Hangs under a toy rover's roof and houses its pop-up dish, latch and panel detents. 100,000 a year. Datum: floor, midway between axles; y rearward, z up; mm.

- Roof underside z 78; boss ends for 2.3 mm screws at (±15.2, 0, 65), (±17, 39.4, 70).
- Dish arm: 12 wide, on a 1.5 mm pin at y 45.7, z 69; swings 85°. The 25 mm dish stows down to z 50. A torsion spring raises the arm; its fixed leg and the raised arm's thumb both need a wall at y 48.
- Lid pins: 2.4 across, y 46.1, z 76.7, out to x ±9; need support below.
- Lid: 31 mm, centred at y 27.5, underside at z 75.2 when shut; goes 1° further down to latch, and must stop there.
- Catch: 13 wide, 1.5 thick; slides 1.5 along y on z 65.
- Two 4 mm coil springs: one seated at y 2.1, z 67.1, pushing rearward; one at y 0, z 71.9, pushing up.
- Button stops at z 66.6, under 50 N.
- Panel fingers: pivots x ±28.5, y 33, z 48.5; 4 mm ball tips at radius 15.5, from 43° below level to 27° above. Hold both ends; tips yield 1.
- Gearbox top: z 34.1 at y 14.8; it must be kept from lifting.

Everything here has to keep its place relative to everything else, so one ABS moulding holds it all, with walls mostly 1.2 mm thick.

A cup 42.8 mm wide goes down to z 36: the shut fingers' tips reach that low, and the gearbox lies just below. In front, a shallow tray carries the catch between two rails. Lips over its rear end keep the catch down, and the rails are also the button's stop. Their rear ends rise to z 74.6 and stop the lid. A pedestal seats both springs.

Behind, a narrow bay holds the dish arm's pin in 1.7 mm bores; its rear wall stops the raised arm and backs the spring's leg. Its side walls end just under the lid's pins and trap them against the roof.

Each finger runs in a channel. Two bumps of 0.7 mm radius, at z 39.9 and 53.6, push its ball 1 mm aside in passing, and hold it beyond. A guard keeps the finger from being bent too far. Slides form channels and bumps. Two floor ribs rise at the rear to stop a dish pushed too deep, and a rib below steadies the gearbox.

CAD program (CadQuery, mm):

```python
"""Well."""

from math import asin, radians, sin, sqrt, tan
import cadquery as cq

WALL, THIN_WALL = 1.5, 1.2
RIB_DRAFT = 0.6
SLOT_DRAFT = 3
PLAY = 0.2
LEAD = 0.4  # chamfer that leads a part into its seat
SIDES = (1, -1)
WHEELBASE = 80
AXLE_Y = WHEELBASE / 2
ROOF_Z = 79.5
CEILING_Z = ROOF_Z - WALL
BOSS_D = 4.6
CLEAR_D = 2.6
HATCH_Y = 27.5
LID_D = 31
LID_HINGE = (0, 46.1, 76.7)
LID_PUSH = 1
LID_PIN_D = 2.4
LID_PIN_X = 9
LID_Z = LID_HINGE[2] - WALL
DISH_D = 25
DISH_TILT = 45
DISH_AT = (0, 34.8, 90.5)
ARM_HINGE = (0, 45.7, 69)
ARM_STOW = 85
THUMB_Z = 73.3
THUMB_R = 1.2
LIFT_WIRE = 0.45
LIFT_R = 2.05
BUTTON_H = 2.1
GUIDE_GAP = 0.15
CATCH_W = 13
CATCH_SPRING_D = 4
CATCH_FITTED = 8.5
PEDESTAL_W, SPIGOT, SPIGOT_L = 4.2, (2.9, 1.2), 1.4  # seats of both springs
WELL_W, WELL_Y0, WELL_Y1, WELL_Z, TRAY_Y, TRAY_Z = 42.8, 14.2, 43.8, 36, -10.5, 65
BAY_W, BAY_Y, BAY_Z, BAY_WALL = 12.4, ARM_HINGE[1] + LIFT_R + LIFT_WIRE / 2, 60.5, 1.4
TRAY_SCREWS = [(s * 15.2, 0, TRAY_Z) for s in SIDES]  # boss ends
TOWER_SCREWS = [(s * 17, 39.4, 70) for s in SIDES]
POST_D, POST_Y, POST_Z, FLOOR_RIBS = 6.6, 38, 42.5, (5.5, 9.5)
REST_T, REST_Y, REST_Z = 1.4, 29.5, 53  # the dish's lower stop
CATCH_LIP_Y, CATCH_LIP_W, REACTION_GAP = (6.2, 9.4), 1.4, 0.3
CHANNEL_X, CHANNEL_Y, CHANNEL_Z, GUARD_Z = 12.2, (29.7, 35.3), 58.5, 57  # in which a panel's finger runs
PLATE_Z = TRAY_Z + WALL
RAIL_TOP = PLATE_Z + 0.1
CATCH_SPRING_Y, CATCH_SPRING_Z = PEDESTAL_W / 2, TRAY_Z + CATCH_SPRING_D / 2 + 0.1
BUTTON_SEAT_Z = ROOF_Z + BUTTON_H - THIN_WALL
PEDESTAL_Z = BUTTON_SEAT_Z - CATCH_FITTED
PANEL_Y = 33
PANEL_Z = 48.5
PANEL_OPEN = 70
HINGE_PIN_L = 16
HINGE_BORE = 1.7
FINGER_L, FINGER_DROP, FINGER_TIP_D = 15.5, 43, 4
DETENT, DETENT_PRELOAD, BUMP_R, BUMP_L = 1, 0.15, 0.7, 6.3
TUB_Z = 9.3
TOWER_D = 7.4
MODULE = 0.5
PINION = 12
WHEELS = (30, 32, 36)
SHAFTS = [sum(MODULE * (PINION + z) / 2 for z in WHEELS[:k]) for k in (1, 2, 3)]
SHAFT_POINT = 0.3
CASE_R0 = 9.7
CASE_R1 = 12.2
CASE_HALF = 12.7
CASE_RISE = asin((CASE_R1 - CASE_R0) / SHAFTS[-1])


def level(z):
    return cq.Workplane("XY", origin=(0, 0, z))


def side(x):
    return cq.Workplane("YZ", origin=(x, 0, 0))


def across(y):
    return cq.Workplane("XZ", origin=(0, y, 0))


def rectangle(plane, u0, u1, v0, v1):
    return plane.moveTo((u0 + u1) / 2, (v0 + v1) / 2).rect(u1 - u0, v1 - v0)


def disc(plane, diameter, at=(0, 0)):
    return plane.moveTo(*at).circle(diameter / 2)


def slope(angle):
    return tan(radians(angle))


def tilt(angle):
    return cq.Location((0, 0, 0), (1, 0, 0), angle)


def swung(hinge, angle):
    """Turns about a hinge that lies along x."""
    return cq.Location(hinge) * tilt(angle) * cq.Location(hinge).inverse


DISH = cq.Location(DISH_AT) * tilt(DISH_TILT)
RAIL_X0 = CATCH_W / 2 + GUIDE_GAP
LID_SEAT_Z = LID_Z - (LID_HINGE[1] - HATCH_Y + sqrt((LID_D / 2 - 0.4) ** 2 - RAIL_X0 ** 2)) * slope(LID_PUSH)


def spigot(y, length):
    """A blade that stands in one end of the catch's spring."""
    return (
        across(y)
        .moveTo(0, CATCH_SPRING_Z)
        .rect(SPIGOT[1], SPIGOT[0])
        .extrude(-length)
        .faces(">Y")
        .edges("|X")
        .chamfer(LEAD)
    )


WELL_TOP = CEILING_Z - PLAY
BAY_X = HINGE_PIN_L / 2
BALL_Z = [PANEL_Z + FINGER_L * sin(radians(angle - FINGER_DROP)) for angle in (0, PANEL_OPEN)]  # of a finger's tip, shut and open
BUMP_Y = PANEL_Y + FINGER_TIP_D / 2 - DETENT + BUMP_R
BUMP_CLEAR = sqrt((FINGER_TIP_D / 2 + BUMP_R) ** 2 - (BUMP_Y - PANEL_Y + DETENT_PRELOAD) ** 2)


def well_form(inset):
    """Deep cup under the hatch, tray for the catch ahead of it, bay for the arm's hinge behind; its rear corners are set in for two screws."""
    half = WELL_W / 2 - inset
    bay = BAY_W / 2 + 0.1 if inset else BAY_X + 0.1
    cup = (
        cq.Sketch()
        .rect(2 * half, WELL_Y1 - WELL_Y0 - 2 * inset)
        .vertices()
        .fillet(2 - inset)
    )
    form = (
        cq.Workplane("XY", origin=(0, (WELL_Y0 + WELL_Y1) / 2, WELL_TOP))
        .placeSketch(cup)
        .extrude(WELL_Z + inset - WELL_TOP, taper=RIB_DRAFT)
    )
    tray = rectangle(level(WELL_TOP), -half, half, TRAY_Y + inset, WELL_Y0 + 6).extrude(
        TRAY_Z - THIN_WALL + inset - WELL_TOP, taper=RIB_DRAFT
    )
    back = BAY_Y + 0.05 + (0 if inset else BAY_WALL)
    hinge_bay = rectangle(level(WELL_TOP), -bay, bay, WELL_Y1 - 4, back).extrude(
        BAY_Z - THIN_WALL + inset - WELL_TOP, taper=RIB_DRAFT
    )
    x, y = (CHANNEL_X - 0.3, CHANNEL_Y[1] - 0.25) if inset else (CHANNEL_X + 0.9, CHANNEL_Y[1] + THIN_WALL)
    corner = rectangle(level(WELL_Z), x, 30, y, 60).extrude(
        TOWER_SCREWS[0][2] - THIN_WALL + inset - WELL_Z, taper=RIB_DRAFT
    )
    return form.union(tray).union(hinge_bay).cut(corner).cut(corner.mirror("YZ"))


def finger_channel():
    """On the +x side; open through side wall and floor."""
    (y0, y1), flare = CHANNEL_Y, 20 * slope(RIB_DRAFT)
    return rectangle(side(CHANNEL_X + 20), y0 - flare, y1 + flare, WELL_Z - 2, CHANNEL_Z + flare).extrude(
        -20, taper=RIB_DRAFT
    )


def well_from_below():
    """What opens to the underside: the hollows of post and pedestal, and a window under each lip and under the spigot."""
    floor = TRAY_Z - THIN_WALL
    lip_window = rectangle(
        level(floor), RAIL_X0 - CATCH_LIP_W - 0.2, RAIL_X0, CATCH_LIP_Y[0] - 0.2, CATCH_LIP_Y[1] + 0.2
    ).extrude(PLATE_Z + GUIDE_GAP - floor)
    spigot_window = rectangle(
        level(floor), -SPIGOT[1] / 2 - 0.2, SPIGOT[1] / 2 + 0.2, CATCH_SPRING_Y, CATCH_SPRING_Y + SPIGOT_L + 0.2
    ).extrude(CATCH_SPRING_Z - SPIGOT[0] / 2 + LEAD - floor)
    pedestal = disc(level(floor), PEDESTAL_W - 2.1).extrude(PEDESTAL_Z - THIN_WALL - floor, taper=RIB_DRAFT)
    post = disc(level(25), POST_D - 2 * THIN_WALL, (0, POST_Y)).extrude(POST_Z - THIN_WALL - 25, taper=RIB_DRAFT)
    return lip_window.union(lip_window.mirror("YZ")).union(spigot_window).union(pedestal).union(post)


def dish_rest():
    """On the +x side: the inner floor rib rises at the rear wall, and the rim of a dish that is pushed right down lands square on its slope."""
    x, floor = FLOOR_RIBS[0], WELL_Z + THIN_WALL
    inner = x - REST_T / 2 + (REST_Z - floor) * slope(RIB_DRAFT)
    rim = swung(ARM_HINGE, ARM_STOW) * DISH * cq.Location((0, -sqrt((DISH_D / 2) ** 2 - inner ** 2), 0))
    below_rim = cq.Workplane(cq.Plane(rim * tilt(90))).rect(100, 100).extrude(100)
    return (
        rectangle(level(floor), x - REST_T / 2, x + REST_T / 2, REST_Y, WELL_Y1 - 1)
        .extrude(REST_Z - floor, taper=RIB_DRAFT)
        .intersect(below_rim)
    )


def bay_notches():
    """The bay's side walls are lowered to carry the lid's pins, and its rear wall to clear the body's tail."""
    x = LID_PIN_X + 1.8
    pins, tail = [
        rectangle(level(CEILING_Z), -x, x, y, BAY_Y + 4).extrude(z - CEILING_Z, taper=SLOT_DRAFT + 1)
        for y, z in (
            (WELL_Y1 - THIN_WALL - 0.6, LID_HINGE[2] - (LID_PIN_D + PLAY) / 2),
            (BAY_Y - 0.5, THUMB_Z + THUMB_R),
        )
    ]
    return pins.union(tail)


def bay_bores():
    """For the dish arm's pin."""
    x = BAY_X + 0.1 - (WELL_TOP - ARM_HINGE[2]) * slope(RIB_DRAFT)
    r = HINGE_BORE / 2
    return (
        cq.Workplane("XY", origin=ARM_HINGE)
        .polyline([
            (0, 0),
            (x + 0.3, 0),
            (x + 0.3, r + SHAFT_POINT),
            (x, r + SHAFT_POINT),
            (x - SHAFT_POINT, r),
            (0, r),
        ])
        .close()
        .revolve(360, (0, 0, 0), (1, 0, 0))
        .mirror("YZ", union=True)
    )


def case_top(y):
    return TUB_Z + WALL + (AXLE_Y + CASE_R0 / tan(CASE_RISE) - y) * tan(2 * CASE_RISE)


def well_half():
    """What stands in the well on the +x side."""
    floor = WELL_Z + THIN_WALL
    # guide rail of the catch, on which the button stops; its rear end is the lid's seat
    half = rectangle(level(TRAY_Z), RAIL_X0, RAIL_X0 + 1.4, TRAY_Y + 1, CATCH_LIP_Y[0] + 1).extrude(RAIL_TOP - TRAY_Z)
    half = half.union(
        rectangle(level(TRAY_Z), RAIL_X0, RAIL_X0 + 1.4, CATCH_LIP_Y[0], WELL_Y0 + 1)
        .extrude(LID_SEAT_Z - TRAY_Z, taper=RIB_DRAFT)
    )
    for x in FLOOR_RIBS:
        half = half.union(
            rectangle(level(floor), x - 0.5, x + 0.5, WELL_Y0 + 1, WELL_Y1 - 1).extrude(3, taper=1)
        )
    half = half.union(dish_rest())
    # guard ahead of the panel's finger, which keeps it from being bent too far
    half = half.union(
        rectangle(level(WELL_Z), CHANNEL_X, WELL_W / 2 - 0.7, CHANNEL_Y[0] - THIN_WALL - 0.1, CHANNEL_Y[0] + 0.3)
        .extrude(GUARD_Z - WELL_Z, taper=RIB_DRAFT)
    )
    # registers of the body's rear bosses
    x, y, z = TOWER_SCREWS[0]
    register = (
        disc(level(z), TOWER_D - 0.2, (x, y))
        .extrude(1.5, taper=1)
        .cut(disc(level(z + 1.5), BOSS_D + 0.55, (x, y)).extrude(-1.5, taper=8))
    )
    return half.union(register)


def bumps_and_lip():
    """On the +x side."""
    # lip under which the catch slides
    inner = rectangle(
        level(PLATE_Z + GUIDE_GAP), RAIL_X0 - CATCH_LIP_W, RAIL_X0 + 0.5, CATCH_LIP_Y[0] + 0.1, CATCH_LIP_Y[1]
    ).extrude(THIN_WALL)
    # two bumps, past which the finger springs: each holds the panel against one stop
    foot = CHANNEL_Y[1] + 0.6
    for z in (BALL_Z[0] + BUMP_CLEAR, BALL_Z[1] - BUMP_CLEAR):
        inner = inner.union(
            side(CHANNEL_X)
            .moveTo(foot, z + BUMP_R)
            .lineTo(BUMP_Y, z + BUMP_R)
            .threePointArc((BUMP_Y - BUMP_R, z), (BUMP_Y, z - BUMP_R))
            .lineTo(foot, z - BUMP_R)
            .close()
            .extrude(BUMP_L, taper=RIB_DRAFT)
        )
    return inner


def make_well():
    half, inner, channel = well_half(), bumps_and_lip(), finger_channel()
    well = well_form(0).cut(well_form(THIN_WALL)).union(half).union(half.mirror("YZ"))
    post = (
        disc(level(WELL_Z), POST_D, (0, POST_Y))
        .extrude(POST_Z - WELL_Z, taper=1)
        .faces(">Z")
        .edges()
        .fillet(1)
    )
    well = well.union(post)
    # rib that takes the gearbox's torque reaction
    y = WELL_Y0 + 0.6
    well = well.union(
        rectangle(level(WELL_Z), -CASE_HALF / 2, CASE_HALF / 2, y, y + WALL)
        .extrude(case_top(y) + REACTION_GAP - WELL_Z, taper=1)
    )
    # pedestal: seat of both springs, and the catch's stop
    well = well.union(level(TRAY_Z).rect(PEDESTAL_W, PEDESTAL_W).extrude(PEDESTAL_Z - TRAY_Z, taper=RIB_DRAFT))
    well = well.union(disc(level(PEDESTAL_Z), SPIGOT[0] + 0.3).extrude(SPIGOT_L, taper=30))
    well = well.cut(well_from_below()).cut(channel).cut(channel.mirror("YZ"))
    well = well.union(inner).union(inner.mirror("YZ")).union(spigot(CATCH_SPRING_Y - 0.2, SPIGOT_L + 0.2))
    well = well.cut(bay_notches()).cut(bay_bores())
    for x, y, z in [*TRAY_SCREWS, *TOWER_SCREWS]:
        well = well.cut(disc(level(z), CLEAR_D, (x, y)).extrude(-THIN_WALL))
    return well


result = make_well()
```
